- Closes the bearing end of a screw compressor, and is the cylinder of its capacity slide.
- Datum: joint face; y across, z up. Rotor axes (0, -85) and (0, 58); slide axis (-82, 0).
- Bearing seats: 111 and 91 mm bores. Clamp rings in them end 18.2 mm inside the joint and must be held down. Lock nuts turn within.
- Piston: 90 mm, slipper-sealed. Its crown stops 207 mm out from the joint and travels 120 mm inward. Oil at 9 bar must reach behind it.
- Oil arrives through the joint at (-142, 66) for the piston and (-142, -85) for the bearings, which need 3 l/min each.
- M10 threads: (±51, -136), (50, -8), (44, 102), (-154, 30), (-144, -52).
- Room: 235 mm out from the joint; a 60.3 mm tube passes at (-92, 104).
- Surroundings: hot R134a and oil. 120 a year.

Plate, cylinder and two hollow spigots in one piece need a casting. Grey iron is sand-cast with the cylinder upright, then bored and honed. Draft of 1.5° thickens the cylinder's wall from 9 mm at its end to 15 mm at the plate. At 9 bar the thin end sees only 0.9 x 45 / 9 = 4.5 MPa.

The spigots reach 18.2 mm into the bearing seats and press on the clamp rings. With 0.06 mm of play they also centre the cover, and so the cylinder.

The piston stops on a shoulder at 207 mm. Behind it a pocket 10 mm deep lets oil reach the crown even at rest. The end wall finishes at 229 mm, inside the 235 mm allowed.

The cylinder's mouth, 91 mm wide for 5 mm, narrows to the bore in a smooth 14° cone, 2 mm long. The slipper ring is 90.4 mm wide when free, so it stands 0.2 mm proud of the bore all round; a square step there would cut it as the cover slides over the piston.

Drilled ways lead to a 1.5 mm jet for each bearing room: 0.65 x 1.77 mm² x 43.5 m/s = 50 ml/s, or 3 l/min.

Six M10 screws hold the 20 mm plate, which is spot-faced to 18 mm under their heads. The cylinder's 5.7 kN pulls to one side of their middle, and the most loaded screw takes 1.9 kN of it, under a tenth of an M10 screw's usual preload.

CAD program (build123d, mm):

```python
"""Cylinder cover. Clamps the thrust bearings' outer rings, and is the slide valve's cylinder."""

from math import atan2, degrees, radians, tan
from build123d import *

MALE_Z, FEMALE_Z, SLIDE_Y = -85, 58, -82
B214, B212, B210 = (70, 125, 24, 1.5), (60, 110, 22, 1.5), (50, 90, 20, 1.1)  # ISO 15 bore, outside, width, corner
B2212, B2210 = (60, 110, 28, 1.5), (50, 90, 23, 1.1)
BEARINGS = {"NU214": (*B214, 13.8, 18, 2), "NU210": (*B210, 10, 18, 1), "NU2212": (*B2212, 12.5, 17, 1), "NU2210": (*B2210, 10, 18, 2)}  # and the rollers' size, number and rows
RADIAL_SETS = {"7212": "NU2212", "7210": "NU2210"}  # the roller bearings in front of each thrust set
SHIM_T = 2.8  # of the setting rings and the male clamp ring; these and the female clamp ring are ground to suit each compressor
THRUST_SETS = {"7212": (*B212, 14.5, 4), "7210": (*B210, 12.4, 2)}  # and the balls' size and rows
THRUST_RELIEF = 1
DISCHARGE_BEARING_X = 25
CASING_DRAFT = 1.5
FLANGE_D = 570
SEPARATOR_LENGTH = 670
HOUSING_LENGTH = 162  # from the rotors' end face to the joint; the places of bearings, piston and spigot_x() count from that face, the cover's own from the joint
COVER_T = 18
COVER_EDGE = -165
HOUSING_OUTLINE = ((-78, -166, 42), (80, -166, 42), (70, 130, 40), (-56, 130, 24), (-62, 72, 20), (-118, 72, 12), (-130, 86, 12), (-172, 86, 24), (-172, -104, 24), (-78, -104, 16))
COVER_OUTLINE = (*HOUSING_OUTLINE[:-2], (*HOUSING_OUTLINE[-2][:2], 10), HOUSING_OUTLINE[-1])  # one corner is fuller, for the wall round an oil plug
COVER_SCREWS = ((51, -136), (-51, -136), (50, -8), (44, 102), (-154, 30), (-144, -52))
JET_Y, JET_Z, JET_D, COVER_WAY, COVER_PLUG_Z = -24, (MALE_Z + 35, FEMALE_Z - 20), 1.5, (6, 11), -159  # 3 l/min to each bearing room; the oil way's diameter and place
SLIDE_D = 90
PISTON_X = 327
PISTON_T = 42
CYLINDER_DEEP, SPIGOT_PLAY, OIL_GROOVE = PISTON_X + PISTON_T - HOUSING_LENGTH, 0.06, (12, 4)
COVER_HOLES, CYLINDER_LEAD_IN = (11, 17), (SLIDE_D + 1, 5)
LEAD_IN_CONE = 2  # its length, from the lead-in to the bore; it squeezes the slipper ring in unhurt
GALLERY_Y = -142
CONTROL_Z = 66
CYLINDER_FEED = (-117, 45)
CAST_STOCK = 4
CAST_FILLET = 6
UP = (Align.CENTER, Align.CENTER, Align.MIN)
X, Y, Z = Vector(1, 0, 0), Vector(0, 1, 0), Vector(0, 0, 1)
CUT = Mode.SUBTRACT


def rod(d, a, b, mode=Mode.ADD):
    a, b = Vector(a), Vector(b)
    with Locations(Plane(a, z_dir=b - a)):
        Cylinder(d / 2, (b - a).length, align=UP, mode=mode)


def rod_x(d, x0, x1, y=0, z=0, mode=Mode.ADD):
    rod(d, (min(x0, x1), y, z), (max(x0, x1), y, z), mode)


def block(xs, ys, zs, mode=Mode.ADD):
    with Locations((sum(xs) / 2, sum(ys) / 2, sum(zs) / 2)):
        Box(*(abs(b - a) for a, b in (xs, ys, zs)), mode=mode)


def outline(plane, corners):
    """A face from corners (u, v) or (u, v, radius)."""
    with BuildSketch() as sketch:
        with BuildLine():
            Polyline(*[corner[:2] for corner in corners], close=True)
        make_face()
        for u, v, radius in (corner for corner in corners if len(corner) == 3):
            fillet(sketch.vertices().sort_by_distance((u, v, 0))[0], radius)
    return plane * sketch.face()


def turned(corners, mode=Mode.ADD, z=0):
    """A section of corners (x, radius), revolved about an axis along x."""
    revolve(outline(Plane.XY.offset(z), corners), Axis((0, 0, z), X), mode=mode)


def Drilling(d, mouths, way, depth, finish="drilled"):
    """The finish of a tapped hole is its pitch."""
    return d, mouths, way, depth, finish


def drill_all(table):
    add([Solid.make_cylinder(d / 2, depth, Plane(mouth, z_dir=way)) for d, mouths, way, depth, _ in table for mouth in mouths], mode=CUT)


def spot_face(d, seats, way, high=10):
    return Drilling(d, [Vector(seat) - way * high for seat in seats], way, high, "bored")


def on_face(x, places, z=0):
    return [(x, u, z + v) for u, v in places]


def lean(high):
    return abs(high) * tan(radians(CASING_DRAFT))


def boss(d, tip, out, long, mode=Mode.ADD):
    """A round of d at its tip, with draft."""
    with Locations(Plane(tip, z_dir=-out)):
        Cone(d / 2, d / 2 + lean(long), long, align=UP, mode=mode)


def tapered(plane, face, high, edge=0):
    """The face, laid on the plane and raised with draft; edge is the radius round its top."""
    with BuildPart() as raised:
        extrude(face if face.normal_at().Z > 0 else -face, high, taper=CASING_DRAFT)
        if edge:
            fillet(raised.faces().sort_by(Axis.Z)[-1].edges(), edge)
    add(plane * raised.part)


def round_corners(r):
    """Rounds every corner of the sketch that is being built."""
    for step in (-r, 2 * r, -r):
        offset(amount=step)


def rounds(circles, mode=Mode.ADD):
    for d, *centre in circles:
        with Locations(tuple(centre)):
            Circle(d / 2, mode=mode)


def slot(start, end, wide):
    way = Vector(end) - Vector(start)
    with Locations(Vector(start) + way / 2):
        SlotCenterToCenter(way.length, wide, degrees(atan2(way.Y, way.X)))


def bearing_stack(kind):
    """Where the discharge end's roller bearings end, and where the thrust set does."""
    rollers, balls = BEARINGS[RADIAL_SETS[kind]], THRUST_SETS[kind]
    x = DISCHARGE_BEARING_X + rollers[-1] * rollers[2]
    return x, x + balls[-1] * balls[2]


def spigot_x():
    """Where both spigots of the cover end."""
    return bearing_stack("7212")[1] + SHIM_T


def cover_spigots():
    """The bearing seat that each fits, its height, and how far it reaches in."""
    return [(size[1] + THRUST_RELIEF, z, HOUSING_LENGTH - spigot_x()) for size, z in zip(THRUST_SETS.values(), (MALE_Z, FEMALE_Z))]


def cover_outside():
    """Parted on its joint face."""
    back, end = COVER_T + 2, CYLINDER_DEEP + 22
    with BuildSketch() as plate:
        offset(outline(Plane.XY, COVER_OUTLINE), -lean(HOUSING_LENGTH))
    with BuildSketch() as section:
        rounds([(SLIDE_D + 18 + 2 * lean(end), SLIDE_Y, 0), (26 + 2 * lean(end), *CYLINDER_FEED)])
        round_corners(CAST_FILLET)
    with BuildPart() as body:
        tapered(Plane.YZ.offset(-CAST_STOCK), plate.face(), back + CAST_STOCK)
        tapered(Plane.YZ, section.face(), end, CAST_FILLET)
        fillet(body.faces().filter_by(Plane.YZ).sort_by(Axis.X)[1].inner_wires()[0].edges(), 4)
        for d, z, reach in cover_spigots():
            boss(d + 2 * CAST_STOCK, (-reach - CAST_STOCK, 0, z), -X, reach)
    return body.part


def cover_rooms():
    """The rough cylinder, whose end room reaches out to the oil feed, and the rooms for the lock nuts."""
    with BuildPart() as rooms:
        rod_x(SLIDE_D - 2 * CAST_STOCK, -CAST_STOCK, CYLINDER_DEEP - CAST_STOCK, SLIDE_Y)
        with BuildSketch(Plane.YZ.offset(CYLINDER_DEEP - CAST_STOCK)):
            rounds([(SLIDE_D - 20, SLIDE_Y, 0)])
            slot((SLIDE_Y, 0), CYLINDER_FEED, 12)
            round_corners(5)
        extrude(amount=10 + CAST_STOCK)
        for d, z, reach in cover_spigots():
            turned([(-reach - CAST_STOCK, 0), (-reach - CAST_STOCK, d / 2 - 6), (2, d / 2 - 6 - lean(reach), CAST_FILLET), (2, 0)], z=z)
    return rooms.part


def cover_groove():
    """In the joint face, from the control gallery to the cylinder's feed."""
    return (GALLERY_Y, CONTROL_Z), CYLINDER_FEED


def cover_ways():
    """The oil ways to the bearings' jets: the plug's place, the way in, and the length."""
    d, x = COVER_WAY
    return [(Vector(x, COVER_EDGE, MALE_Z), Y, JET_Y - COVER_EDGE + d / 3), (Vector(x, JET_Y, COVER_PLUG_Z), Z, JET_Z[1] - COVER_PLUG_Z + d / 2)]


def cover_oil_holes():
    """The cylinder's feed; and from the gallery to a jet that meters the oil into each bearing room."""
    d, x = COVER_WAY
    return [Drilling(8, [(0, *CYLINDER_FEED)], X, CYLINDER_DEEP + 2), Drilling(d, [(0, GALLERY_Y, MALE_Z)], X, x),
            *[cut for plug, way, long in cover_ways() for cut in (Drilling(10, [plug], way, 13, 1), Drilling(d, [plug + way * 13], way, long - 13))],
            Drilling(JET_D, [(-2, JET_Y, z) for z in JET_Z], X, x + 2)]


with BuildPart() as kept:
    block((0, SEPARATOR_LENGTH), (COVER_EDGE, FLANGE_D), (COVER_PLUG_Z, FLANGE_D))  # the joint face, and two datum edges
    for d, z, reach in cover_spigots():
        rod_x(d - SPIGOT_PLAY, -reach, 0, z=z)
with BuildPart() as cover:
    add(cover_outside())
    add(cover_rooms(), mode=CUT)
    add(kept.part, mode=Mode.INTERSECT)
    for d, deep in ((SLIDE_D, CYLINDER_DEEP), CYLINDER_LEAD_IN):
        rod_x(d, 0, deep, SLIDE_Y, mode=CUT)
    with Locations(Plane((CYLINDER_LEAD_IN[1], SLIDE_Y, 0), z_dir=X)):
        Cone(CYLINDER_LEAD_IN[0] / 2, SLIDE_D / 2, LEAD_IN_CONE, align=UP, mode=CUT)
    drill_all([*cover_oil_holes(), spot_face(COVER_HOLES[1], on_face(COVER_T, COVER_SCREWS), -X), Drilling(COVER_HOLES[0], on_face(0, COVER_SCREWS), X, COVER_T)])
    with BuildSketch(Plane.YZ.offset(OIL_GROOVE[1])):
        slot(*cover_groove(), OIL_GROOVE[0])
    extrude(amount=-HOUSING_LENGTH, mode=CUT)

result = cover.part
```
